This is the outer frame of an incubator's sliding wire shelf.

The chamber is 400 mm wide and 250 mm deep. Its side walls carry ribs 8 mm high, with 45 degree flanks, and 38 mm of plain wall between one rib and the next above. The shelf's two side runners lie in that gap, on the upper flank of the lower rib.

Twenty-one 3 mm wires, 236 mm long, will be welded on top of the front and rear bars, whose centres must be 26 mm above those of the runners. Two cross rods and two guards are welded to the runners as well.

The load is 200 N, and half of it may stand along the front bar. That bar should not sag by more than about 2 mm, or dishes tilt. The shelf is wiped with ethanol and autoclaved at 121 °C. Make 3,000 a year.

One bent rod can be front bar, rear bar and both runners. It runs along the rear, drops 26 mm, goes forward as a runner, rises to the front bar and returns the same way. The ends meet in the middle of the rear bar, so there is a single butt weld and none at a corner.

Sag sets the diameter. With 100 N spread over 388 mm, an 8 mm rod sags by 2.0 mm, taken as free at its ends; a 6 mm rod would sag by over 6. The stress is 100 x 388 / 8 / 50 = 97 MPa.

The frame is 396 mm wide outside, which leaves 2 mm to each wall. That keeps the runners over the ribs even when the shelf is pushed to one side. It is 240 mm deep.

Bends have a 12 mm radius at the rod's centre, or 8 inside, once the rod's own diameter. Stainless 304 takes the autoclave and the welding, and the finished grid is polished.

The model, in build123d:

```python
"""Grid frame."""

from build123d import *

ROOM_W = 400
ROD = 8
GRID_D = 232
GRID_DROP = 26
GRID_BEND = 12
GRID_W = ROOM_W - ROD - 4
GRID_HALF = [(0.1, GRID_D / 2, 0), (GRID_W / 2, GRID_D / 2, 0), (GRID_W / 2, GRID_D / 2, -GRID_DROP), (GRID_W / 2, -GRID_D / 2, -GRID_DROP), (GRID_W / 2, -GRID_D / 2, 0)]
GRID_LOOP = GRID_HALF + [(-x, y, z) for x, y, z in GRID_HALF[::-1]]
d = ROD
points = GRID_LOOP
radius = GRID_BEND

with BuildPart() as piece:
    with BuildLine() as path:
        FilletPolyline(*points, radius=radius)
    with BuildSketch(Plane(points[0], z_dir=Vector(points[1]) - Vector(points[0]))):
        Circle(d / 2)
    sweep(path=path.line)

result = piece.part
```
